- Final gear of an oil-filled reducer that turns a mixer at 28.7 rpm, day and night.
- Torque: 1,050 N m steady, 2,494 N m peak.
- Datum: the shoulder of the vertical output shaft, heights upward.
- Shaft: 70.02 mm seat, with two opposed keys 20 × 12 × 80 mm, sunk 7.5 mm, from 2.5 to 82.5 mm.
- Above, an 80 mm spacer presses down at 86 mm.
- Pinion: 17 teeth, module 3, 20° pressure angle, 15° left-hand helix, hardened; from −2 to 58 mm, its axis 150.63 mm away. Ratio about 4.7.
- A fixed housing, 62 mm across, stands 90.07 mm from the shaft's axis and begins at 59 mm.
- 40 a year.

The centre distance and the pinion fix the teeth: 97 in all, so 80 here, with a right-hand helix. At the peak they carry 2,494 / 0.124 = 20 kN. I therefore use 16MnCr5, turned, hobbed and case-hardened, to match the pinion.

The rim is 55 mm wide. It lies within the pinion's length, so small errors in height cost no contact, and it stops 4 mm below the fixed housing.

The keys need more length than that, so a hub continues to 86 mm. Its 110 mm diameter passes the housing with 4 mm and leaves 15 mm of metal over each keyway. The spacer clamps the hub against the shaft's shoulder.

With the two keys counted as one and a half, the peak gives about 133 MPa on the keyway flanks. The 70 mm bore is a light press on the shaft; the keys carry the torque.

CAD program (FreeCAD, mm):

```python
"""Output wheel. The shaft's shoulder, from which the brief counts heights, lies at z = 53 here."""

import math
import FreeCAD as App
import Part
from FreeCAD import Vector


def cos(a):
    return math.cos(math.radians(a))


def sin(a):
    return math.sin(math.radians(a))


def tan(a):
    return math.tan(math.radians(a))


def polar(r, a):
    return Vector(r * cos(a), r * sin(a), 0)


LEAD_IN = 0.8
DRIVE_Z = 1085
HELIX, PRESSURE, BACKLASH = 15, 20, 0.12
OUTPUT_WHEEL = dict(module=3, teeth=80, hand=1, z=53, width=55)


def pitch_r(gear):
    return gear["module"] * gear["teeth"] / cos(HELIX) / 2


def tip_r(gear):
    return pitch_r(gear) + gear["module"]


def lead_of(gear):
    return 2 * math.pi * pitch_r(gear) / tan(HELIX)


KEY_PAIR = (0, 180)  # the angles of the two opposed keyways
OUTPUT_KEY = (20, 12, 80, 7.5)
OUTPUT_SEAT = 70
OUTPUT_HUB = 110
OUTPUT_HUB_TOP = 139
HUB_CHAMFER = 0.5


def turned(outline):
    """The solid of revolution about z of an outline of (r, z) points."""
    points = [Vector(r, 0, z) for r, z in outline]
    face = Part.Face(Part.makePolygon(points + points[:1]))
    return face.revolve(Vector(0, 0, 0), Vector(0, 0, 1), 360)


def keyway_top(bore, key):
    return bore / 2 + key[1] - key[3] + 0.3


def hub_keyway(bore, key):
    return Part.makeBox(keyway_top(bore, key), key[0], 2 * DRIVE_Z, Vector(0, -key[0] / 2, -DRIVE_Z))


def gear_section(gear):
    """The outline of a gear's lower face, with its involute teeth; one is centred on +x."""
    r, count = pitch_r(gear), gear["teeth"]
    angle = math.atan(tan(PRESSURE) / cos(HELIX))
    base, root, tip = r * math.cos(angle), r - 1.25 * gear["module"], tip_r(gear)

    def half(radius):
        roll = math.acos(base / radius)
        return math.degrees(math.pi / 2 / count - BACKLASH / 2 / r + math.tan(angle) - angle - math.tan(roll) + roll)

    radii = [root + (tip - root) * f for f in (0, 0.1, 0.3, 0.6, 1)]

    def flank(middle, side):
        curve = Part.BSplineCurve()
        curve.interpolate([polar(q, middle + side * half(q)) for q in radii])
        return curve.toShape()

    edges = []
    for k in range(count):
        middle, following = 360 * k / count, 360 * (k + 1) / count
        edges.append(flank(middle, -1))
        edges.append(Part.Arc(polar(tip, middle - half(tip)), polar(tip, middle), polar(tip, middle + half(tip))).toShape())
        edges.append(flank(middle, 1))
        edges.append(Part.Arc(polar(root, middle + half(root)), polar(root, (middle + following) / 2), polar(root, following - half(root))).toShape())
    return Part.Wire(edges)


def toothed(gear):
    """The gear's rim with its teeth, solid to the axis."""
    spine = Part.Wire([Part.makeLine(Vector(0, 0, 0), Vector(0, 0, gear["width"]))])
    helix = Part.makeHelix(lead_of(gear), gear["width"], pitch_r(gear), 0, gear["hand"] < 0)
    pipe = Part.BRepOffsetAPI.MakePipeShell(spine)
    pipe.setAuxiliarySpine(helix, True, 0)
    pipe.add(gear_section(gear))
    pipe.build()
    pipe.makeSolid()
    return pipe.shape().translated(Vector(0, 0, gear["z"]))


gear = OUTPUT_WHEEL
bore = OUTPUT_SEAT
key = OUTPUT_KEY
turns = KEY_PAIR
low, high = gear["z"], OUTPUT_HUB_TOP

# The hub starts inside the rim
inner = low + gear["width"] / 2
hub = turned([
    (0, inner),
    (OUTPUT_HUB / 2, inner),
    (OUTPUT_HUB / 2, high - HUB_CHAMFER),
    (OUTPUT_HUB / 2 - HUB_CHAMFER, high),
    (0, high),
])
part = toothed(gear).fuse(hub)

# The bore, with its lead-ins carried 1 mm past both ends
part = part.cut(turned([
    (0, low - 1),
    (bore / 2 + LEAD_IN + 1, low - 1),
    (bore / 2, low + LEAD_IN),
    (bore / 2, high - LEAD_IN),
    (bore / 2 + LEAD_IN + 1, high + 1),
    (0, high + 1),
]))

for turn in turns:
    part = part.cut(hub_keyway(bore, key).rotated(Vector(0, 0, 0), Vector(0, 0, 1), turn))

result = part
Part.show(result)
```
